Foosball rods slide and spin through the table's side walls. This part is the bearing, one at each crossing.
- The rod is chromed steel tube, 8 mm in diameter. It must move freely by a child's hand.
- The wall is MDF with a 12 mm hole, 12.0 mm thick bare and up to 12.2 mm with varnish.
- Load: up to 91 N across the rod when a hand rests on the handle, and knocks along the rod at the end of each stroke.
- A separate collar, 2.5 mm thick, goes on from inside the wall. It has a 10.8 mm hole with a ledge 0.8 mm thick next to the wall, then 11.8 mm. The two must hold each other without tools or glue.
- Nothing may stand out past the collar's face, which the rod's bumper meets.
- 240,000 a year.

Acetal slides well on chrome without grease, springs well enough for a latch and moulds cheaply at this number. The bore is 8.3 mm at the outer end, for 0.3 mm of play. Draft opens it to 8.6 mm at the inner end, so the rod runs a little looser there.

The shank is 12.1 mm, a light press in the 12 mm hole. That alone is less than the scatter of drilled board, so four ribs, 0.2 mm high under the flange, bite into the MDF. The 18.5 mm flange stops the bush from being pushed through.

The nose carries an 11.5 mm barb that snaps past the collar's 10.8 mm ledge. A slit through the nose, from its tip to 4 mm short of the flange, lets the two halves close. The barb sits 13.2 mm from the flange, leaving 0.4 mm of end play on a 12 mm wall, so it still latches on 12.2 mm. The tip ends flush with the collar.

CAD program (FreeCAD, mm):

```python
"""Bush. Pressed through the wall from outside; origin under its flange."""

import math

import FreeCAD as App
import Part
from FreeCAD import Vector

BOARD = 12
PLAY = 0.4  # where a moulding meets a board
DRAFT = 1
BUSH_D, BUSH_BORE, BUSH_FLANGE = 12, 8.3, (18.5, 2.5)
NOSE_D, BARB, LEDGE, SLIT_WIDTH, SLIT_FROM = 10.6, 0.45, 0.8, 1.2, 4  # the bush snaps into its collar
BUSH_TIGHT, BUSH_RIB = 0.1, 0.2  # its press fit in the wall, and the height of four ribs that bite into the board


def drafted(width, length, low, high, taper=DRAFT):
    """A hollow as a mould's steel forms it: a rectangle at z = low that tapers toward z = high."""
    x, y = width / 2, length / 2
    inset = (high - low) * math.tan(math.radians(taper))
    # a wedge narrows along y, so it is stood upright
    wedge = Part.makeWedge(-x, low, -y, inset - y, inset - x, x, high, y, y - inset, x - inset)
    return wedge.rotated(Vector(0, 0, 0), Vector(1, 0, 0), 90)


def bush_core():
    """The bore and the slit that lets the barb spring, with their draft."""
    tip = -BOARD - BUSH_FLANGE[1]
    bore = Part.makeCone(BUSH_BORE / 2 + 0.15, BUSH_BORE / 2, BUSH_FLANGE[1] - tip, Vector(0, 0, tip))
    return bore.fuse(drafted(SLIT_WIDTH + 0.4, BUSH_FLANGE[0], tip, -SLIT_FROM))


ledge, tip, shank = -BOARD - LEDGE - PLAY, -BOARD - BUSH_FLANGE[1], (BUSH_D + BUSH_TIGHT) / 2
profile = [
    (0, tip), (NOSE_D / 2 - 0.05, tip), (NOSE_D / 2 + BARB, ledge - 0.25), (NOSE_D / 2 + BARB, ledge), (NOSE_D / 2, ledge),
    (NOSE_D / 2, -BOARD), (shank - 0.3, -BOARD), (shank, 1.5 - BOARD), (shank, 0),
    (BUSH_FLANGE[0] / 2, 0), (BUSH_FLANGE[0] / 2, BUSH_FLANGE[1]), (0, BUSH_FLANGE[1]),
]
outline = Part.makePolygon([Vector(x, 0, z) for x, z in profile + profile[:1]])
bush = Part.Face(outline).revolve(Vector(0, 0, 0), Vector(0, 0, 1), 360)
rim = [edge for edge in bush.Edges if edge.BoundBox.ZMin > BUSH_FLANGE[1] - 0.1]
bush = bush.makeFillet(1.5, rim)

rib = Part.makeCone(0.4, 0.5 + BUSH_RIB, SLIT_FROM + 2, Vector(shank - 0.5, 0, -SLIT_FROM - 2))
for turn in (-35, 35, 145, 215):
    bush = bush.fuse(rib.rotated(Vector(0, 0, 0), Vector(0, 0, 1), turn))

result = bush.removeSplitter().cut(bush_core()).removeSplitter()
Part.show(result)
```
